Each arm of our drone ends in a position lamp. This part closes the tube's tip and carries the lamp's board and lens.

Positions run outward from the motor's axis. The tube, 30 × 27, ends at 36 mm and has a 2.7 mm hole in each side at 30 mm. The motor's clamp fills everything up to 22 mm, and beyond it the motor's flat underside passes 18 mm above the tube's axis, out to 46 mm. The board is a disc, 25.6 mm in diameter and 1.6 mm thick, with its inner face at 41 mm and up to 2.4 W of power. Two 1.2 mm leads reach it from the tube, with a small plug. The lens has a bore of 30.4 mm and an outside of 34 mm, and its rim stands at 40 mm.

The lamp comes off whenever the motor's plug inside the tube is serviced. It lives in rain and vibration, with no load but its own weight. Yearly need: 1,200.

Everything this part meets is round, so it is turned from 6061-T6 bar. The metal also leads the board's 2.4 W away.

A 30.2 mm socket slips 13 mm over the tube and stops at its end. The body starts at 23 mm, 1 mm clear of the motor's clamp. Its outside is 35.5 mm, which passes 0.25 mm under the motor and leaves a wall of 2.65 mm. That is enough for an M2.5 thread in each side at 30 mm. Two short screws reach into the tube's holes, and come out easily for service.

At the front a 30 mm spigot, 3 mm long, centres the lens against a shoulder at 40 mm. Inside it, a recess of 26 mm, 2 mm deep, takes the board, which ends 0.4 mm below the rim.

The 5 mm floor between socket and recess has a 12 mm hole, through which the leads and their plug pass.

The part in CadQuery (millimetres):

```python
"""Lamp body."""

import cadquery as cq

BOND = 0.2  # play of the socket on the tube, on a diameter; no glue here
OUTER_D = 30
TUBE_TIP = 36  # the tube ends this far from the motor's axis
LAMP_D, LAMP_FROM, LAMP_TO, LAMP_SPIGOT_D, LAMP_SPIGOT_TO, LAMP_SCREW_X = 35.5, 23, 40, 30, 43, 30
LAMP_RECESS_D = 26
LAMP_RECESS_Z = 41
LAMP_HOLE = 12

outer, bore, spigot = LAMP_D / 2, (OUTER_D + BOND) / 2, LAMP_SPIGOT_D / 2

body = (
    cq.Workplane("XZ")
    .polyline([
        (LAMP_FROM, bore + 0.4),
        (LAMP_FROM, outer),
        (LAMP_TO, outer),
        (LAMP_TO, spigot),
        (LAMP_SPIGOT_TO - 0.4, spigot),
        (LAMP_SPIGOT_TO, spigot - 0.4),
        (LAMP_SPIGOT_TO, LAMP_RECESS_D / 2),
        (LAMP_RECESS_Z, LAMP_RECESS_D / 2),
        (LAMP_RECESS_Z, LAMP_HOLE / 2),
        (TUBE_TIP, LAMP_HOLE / 2),
        (TUBE_TIP, bore),
        (LAMP_FROM + 0.4, bore),
    ])
    .close()
    .revolve(360, (0, 0), (1, 0))
)

screw_holes = (
    cq.Workplane("XZ", origin=(LAMP_SCREW_X, 0, 0))
    .circle(2.5 / 2)
    .extrude(LAMP_D, both=True)
)

result = body.cut(screw_holes)
```
